Datum: the gearhead's mounting face, z = 0, rearward positive.
- Carries three planet gears and delivers their torque to the customer's pulley.
- Pulley seat: 16 k6 × 28, tip at z = -48, key 5 × 5 × 25 sunk 3 mm, M5 centre thread.
- Two taper bearings of 25 mm bore, z = -9 to 6 and 10 to 25, drawn together by an M24 × 1 nut at z = -19 to -9 with a 25 mm pilot at its rear.
- Planets: 19 mm over the tips, 15 wide, centred at z = 41.5, 15 mm off axis, 120° apart. Each has an 8 × 26 pin and two 0.5 mm washers sunk 0.3 mm into its faces.
- A 13 mm sun and the 17 mm nose of its shaft enter from the rear.
- Fixed gear tips around it: 47.3 mm. Rear limit z = 55.5.
- 64 N·m peak; 3200 N radial at z = -34; 4400 N axial at the tip, pushing rearward.
- 3,000 a year, running in oil.

One piece of tempered 42CrMo4 bar avoids a joint between shaft and carrier. At the pulley's shoulder the radial load bends it with 3200 × 14/402 = 111 N/mm², plus 80 N/mm² of torsion at peak. The axial load adds 4400/201 = 22 N/mm² of compression there, and reaches the front bearing through the nut's thread. A ground 1 mm fillet eases that corner, and the keyway ends 0.8 mm before it.

The carrier is 45 mm across and clears the fixed teeth by 1.15 mm. Three milled windows, 23 mm wide, let the planets in from the side and leave solid pillars between them. Their length of 15.6 mm is planet and washers (15.4) plus 0.2 mm of play. An 18 mm bore admits the sun and its shaft.

Pins press into blind holes with 0.015 mm interference, held in both cheeks. At peak each cheek sees 711 N, at the rear on 8 × 4.4 mm between the chamfers, or 20 N/mm². A 3 mm hole at the blind end of each pin's bore vents it and takes a punch.

The model, in build123d:

```python
"""Carrier shaft."""

import math
from build123d import *

BASE = (Align.CENTER, Align.CENTER, Align.MIN)
TOP = (Align.CENTER, Align.CENTER, Align.MAX)
PITCH = {3: 0.5, 4: 0.7, 5: 0.8, 6: 1.0, 10: 1.5}
EDGE, LEAD_IN = 0.3, 0.5
ROLLER_FIT = 0.02
PIN_FIT = 0.015
RELIEF_W, RELIEF = 1.5, 0.4  # wheel run-out at ground shoulders: width, and depth on the diameter
MODULE = 0.5
SUN_TEETH = 24
PLANET_TEETH = 36
PLANETS = (90, 210, 330)
ORBIT = MODULE * (SUN_TEETH + PLANET_TEETH) / 2
GEAR_W, GEAR_MID = 15, 41.5  # from the mounting face
PIN_D = 8
PIN_L = 26
SHIM_T = 0.5
PLANET_PLAY = 0.2
SHIM_SEAT = 0.3
TAPER_BEARING = (25, 47, 15)
PILOT_L = 19
NUT_L = 10
CUP_SPACING = 4
FRONT_CUP = -PILOT_L + NUT_L + TAPER_BEARING[2]
REAR_CUP = FRONT_CUP + CUP_SPACING
SHAFT_D, SHAFT_L, TIP, SHAFT_COLLAR_D = 16, 28, -48, 21.5
SHAFT_GROUND = SHAFT_D + 0.005  # 16 k6
SHOULDER, SHOULDER_R = TIP + SHAFT_L, 1  # ground in one with the shaft: 1.5 against fatigue at 3200 N and 64 N m
KEY_W, KEY_L, KEYWAY_DEPTH, KEY_FROM = 5, 25, 3, TIP + 1.2  # DIN 6885 A; the keyway ends short of the fillet
KEY_MID = KEY_FROM + KEY_L / 2
CENTRE_THREAD, CENTRE_DEPTH, CENTRE_DRILLED, CENTRE_MOUTH = 5, 12.5, 17, 8  # DIN 332 centre holes
NUT_THREAD, NUT_PITCH, THREAD_FROM, THREAD_L = 24, 1, SHOULDER + 1.5, 5
NUT_PILOT_D, NUT_PILOT_FROM = TAPER_BEARING[0] - 0.01, THREAD_FROM + THREAD_L + 2 * NUT_PITCH  # centres the nut and starts the cones
JOURNAL_D, JOURNAL_FROM, JOURNAL_TO, ABUTMENT_D = TAPER_BEARING[0] + ROLLER_FIT, -PILOT_L + NUT_L + LEAD_IN, REAR_CUP + TAPER_BEARING[2], 31
CARRIER_D, CHEEK, SUN_ROOM_D = 45, 5, 18
WINDOW_W, WINDOW_L, WINDOW_R, WINDOW_FLOOR = 23, GEAR_W + 2 * (SHIM_T - SHIM_SEAT) + PLANET_PLAY, 3, 4
WINDOW_FROM, WINDOW_TO = GEAR_MID - WINDOW_L / 2, GEAR_MID + WINDOW_L / 2
CARRIER_FROM, CARRIER_TO, SUN_ROOM_FROM = JOURNAL_TO + 1, WINDOW_TO + CHEEK, WINDOW_FROM - 1
PIN_PILOT_D, PIN_BORE, PIN_MOUTH, PIN_DRILLED, PIN_GROUND = PIN_D - 0.2, PIN_D - PIN_FIT, PIN_D + 0.8, PIN_L + 0.1, PIN_L - 0.2  # the pin stops on the floor
KNOCK_OUT_D, KNOCK_OUT_CIRCLE = 3, 34.5  # vents each pin's hole and takes a punch
SHAFT_END = [(SHAFT_D - 1.6, TIP), (SHAFT_GROUND, TIP + 0.8), (SHAFT_GROUND, SHOULDER, SHOULDER_R), (SHAFT_COLLAR_D - 0.6, SHOULDER), (SHAFT_COLLAR_D, SHOULDER + EDGE)]
NUT_SEAT = [(SHAFT_COLLAR_D, THREAD_FROM), (NUT_THREAD - 1.4, THREAD_FROM), (NUT_THREAD, THREAD_FROM + 0.7), (NUT_THREAD, NUT_PILOT_FROM), (NUT_PILOT_D, NUT_PILOT_FROM + LEAD_IN)]
JOURNAL = [(NUT_PILOT_D, JOURNAL_FROM), (JOURNAL_D, JOURNAL_FROM), (JOURNAL_D, JOURNAL_TO)]
CAGE_FRONT = [(ABUTMENT_D, JOURNAL_TO), (ABUTMENT_D, CARRIER_FROM), (CARRIER_D - 1, CARRIER_FROM), (CARRIER_D, CARRIER_FROM + LEAD_IN)]
CAGE_WAIST = [(CARRIER_D, WINDOW_FROM - 0.6), (CARRIER_D - 1.6, WINDOW_FROM + 0.2, 1), (CARRIER_D - 1.6, WINDOW_TO - 0.2, 1), (CARRIER_D, WINDOW_TO + 0.6)]  # leads the planets in
CAGE_BACK = [(CARRIER_D, CARRIER_TO - LEAD_IN), (CARRIER_D - 1, CARRIER_TO)]
CARRIER_OUTSIDE = SHAFT_END + NUT_SEAT + JOURNAL + CAGE_FRONT + CAGE_WAIST + CAGE_BACK
CARRIER_BORE = [(0, SUN_ROOM_FROM), (SUN_ROOM_D, SUN_ROOM_FROM), (SUN_ROOM_D, CARRIER_TO - EDGE), (SUN_ROOM_D + 2 * EDGE, CARRIER_TO)]
CARRIER_GROOVES = [(NUT_THREAD - 1.6, THREAD_FROM + THREAD_L, NUT_PILOT_FROM), (TAPER_BEARING[0] - RELIEF, JOURNAL_TO - RELIEF_W, JOURNAL_TO)]


def polar(r, angle):
    return r * math.cos(math.radians(angle)), r * math.sin(math.radians(angle))


def circle_of(d, angles):
    return [polar(d / 2, a) for a in angles]


def slope(angle):
    return math.tan(math.radians(angle))


def outline(points, plane=Plane.XY):
    """A sketch through (x, y) or (x, y, corner radius)."""
    with BuildSketch(plane) as sketch:
        with BuildLine():
            Polyline(*[p[:2] for p in points], close=True)
        make_face()
        for x, y, radius in [p for p in points if len(p) == 3]:
            fillet(sketch.vertices().sort_by_distance((x, y, 0))[0], radius)
    return sketch.sketch


def section(outside, bore=None):
    """The half section between two contours, or between one and the axis."""
    bore = bore or [(0, z) for d, z, *_ in (outside[0], outside[-1]) if d]
    return outline([(d / 2, *rest) for d, *rest in outside + bore[::-1]], Plane.XZ)


def band(d1, d2, start, end):
    return section([(d1, start), (d1, end)], [(d2, start), (d2, end)])


def outer_groove(groove):
    return band(groove[0] + 6, *groove)


def drilled(d, depth, thread=None, thread_depth=0, mouth=None):
    """A blind hole from z = 0 down, with its 140 degree point, its thread and its countersink."""
    contour = [(0, -depth - d / 2 * slope(20)), (d, -depth)]
    if thread:
        contour += [(d, -thread_depth), (thread, -thread_depth)]
    top = contour[-1][0]
    contour += [(top, (top - mouth) / 2), (mouth, 0)] if mouth else [(top, 0)]
    with BuildPart() as hole:
        revolve(section(contour), Axis.Z)
    return hole.part


def centre_hole():
    return drilled(CENTRE_THREAD - PITCH[CENTRE_THREAD], CENTRE_DRILLED, CENTRE_THREAD, CENTRE_DEPTH, CENTRE_MOUTH)


def facing_front(z):
    return Plane((0, 0, z), x_dir=(1, 0, 0), z_dir=(0, 0, -1))


with BuildPart() as carrier:
    revolve(section(CARRIER_OUTSIDE, [(0, TIP)] + CARRIER_BORE), Axis.Z)
    for groove in CARRIER_GROOVES:
        revolve(outer_groove(groove), Axis.Z, mode=Mode.SUBTRACT)
    with Locations(facing_front(TIP)):
        add(centre_hole(), mode=Mode.SUBTRACT)
    with BuildSketch(Plane((0, SHAFT_D / 2 - KEYWAY_DEPTH, KEY_MID), x_dir=(0, 0, 1), z_dir=(0, 1, 0))):
        SlotOverall(KEY_L, KEY_W)
    extrude(amount=KEY_W, mode=Mode.SUBTRACT)
    for angle in PLANETS:
        with BuildSketch(Plane((*polar(WINDOW_FLOOR, angle), GEAR_MID), x_dir=(0, 0, 1), z_dir=(*polar(1, angle), 0))):
            RectangleRounded(WINDOW_L, WINDOW_W, WINDOW_R)
        extrude(amount=CARRIER_D / 2, mode=Mode.SUBTRACT)
    with Locations(*[(x, y, CARRIER_TO) for x, y in circle_of(2 * ORBIT, PLANETS)]):
        Cylinder(PIN_PILOT_D / 2, PIN_DRILLED, align=TOP, mode=Mode.SUBTRACT)
        Cylinder(PIN_BORE / 2, PIN_GROUND, align=TOP, mode=Mode.SUBTRACT)
        Cone(0, PIN_MOUTH / 2, PIN_MOUTH / 2, align=TOP, mode=Mode.SUBTRACT)
    with Locations(*[(x, y, CARRIER_FROM) for x, y in circle_of(KNOCK_OUT_CIRCLE, PLANETS)]):
        Cylinder(KNOCK_OUT_D / 2, CHEEK, align=BASE, mode=Mode.SUBTRACT)

result = carrier.part
```
